Low on each flank of a floor-cleaning robot hangs a 3 mm plastic strip, about 105 mm high, below the edge of a level 4 mm steel plate. Two brackets carry each strip. Measure from the line where the strip's back, extended, meets the plate's underside.

- Plate: a 4.5 mm hole lies 32 mm inboard of the line; the plate's edge is 5 mm inboard.
- Strip: it leans inboard by 19.8° from the vertical as it goes down. Its lower edge is 114 mm down the slope.
- At the rear bracket the strip has a 4.5 mm hole, 89 mm down the slope, and must come off from outside. At the front bracket it has none.
- Nobody can reach behind the strip once it is on.
- Load: a 50 N push inward at the lower edge.
- Damp air and detergent splashes.
- 1,600 a year, one design for all four places.

The bracket has to reach far down a sloping strip and be screwed from outside, so I make it an angle: a 42 mm foot under the plate and a 102 mm leg along the strip's back. It is laser-cut from 4 mm S235, bent to 70.2° and zinc-plated. No large tool is needed.

Both holes are tapped M4, because no nut can be held behind the strip. Four millimetres give more than five turns of thread. At the front, where the strip has no hole, the leg's flat face is bonded to it and the leg's thread stays empty.

The push gives at most 50 × 114 = 5.7 N m. The weakest section is the foot at its hole: (20 − 4) × 4² / 6 = 42.7 mm³, so 134 MPa against a yield of 235. That settles the width of 20 mm. The inner bend radius is 4 mm, equal to the sheet.

The part in FreeCAD (millimetres):

```python
"""Belt cleat: the bracket behind the strip, or belt. The part is drawn upside down: its origin lies on the line
where the strip's back meets the plate's underside, its x points inboard and its z down."""

import math

import FreeCAD as App
import Part
from FreeCAD import Vector

BELT_Z, BELT_X = 288, 332  # the crease at which the body is widest
HEM_Z, HEM_X = 188, 296  # lower edge of the belt
CLEAT_T, CLEAT_R, CLEAT_WIDE, CLEAT_FOOT, CLEAT_REACH, CLEAT_LEG = 4, 4, 20, 42, 32, 26
BELT_LEG = 102
Y = Vector(0, 1, 0)
Z = Vector(0, 0, 1)


def section(points, t, r):
    """The section of a bent sheet: the points are one face, the metal lies to their left."""
    start, corner, end = points
    a = (corner - start).normalize().cross(Y)
    b = (end - corner).normalize().cross(Y)
    centre = corner + (a + b) * ((r + t) / (1 + a.dot(b)))
    middle = (a + b).normalize()
    outer = [centre - d * (r + t) for d in (a, middle, b)]
    inner = [centre - d * r for d in (b, middle, a)]
    return Part.Face(Part.Wire([
        Part.makeLine(start, outer[0]),
        Part.Arc(*outer).toShape(),
        Part.makeLine(outer[2], end),
        Part.makeLine(end, end + b * t),
        Part.makeLine(end + b * t, inner[0]),
        Part.Arc(*inner).toShape(),
        Part.makeLine(inner[2], start + a * t),
        Part.makeLine(start + a * t, start),
    ]))


def bore(piece, places, d, depth, above=0):
    """Plain holes in the piece, down from each place: a point and the axis toward the screw's head."""
    for point, axis in places:
        piece = piece.cut(Part.makeCylinder(d / 2, depth + above, point + axis * above, axis * -1))
    return piece


tilt = math.atan2(BELT_X - HEM_X, BELT_Z - HEM_Z)
leg = BELT_LEG
way, out = Vector(math.sin(tilt), 0, math.cos(tilt)), Vector(-math.cos(tilt), 0, math.sin(tilt))

corners = [way * leg, Vector(0, 0, 0), Vector(CLEAT_FOOT, 0, 0)]
profile = section(corners, CLEAT_T, CLEAT_R)
piece = profile.translated(Y * (-CLEAT_WIDE / 2)).extrude(Y * CLEAT_WIDE)

foot_screw = (Vector(CLEAT_REACH, 0, 0), Z * -1)
leg_screw = (way * (leg - CLEAT_LEG / 2), out)
piece = bore(piece, [foot_screw, leg_screw], 4, CLEAT_T + 1, 1)

result = piece
Part.show(result)
```
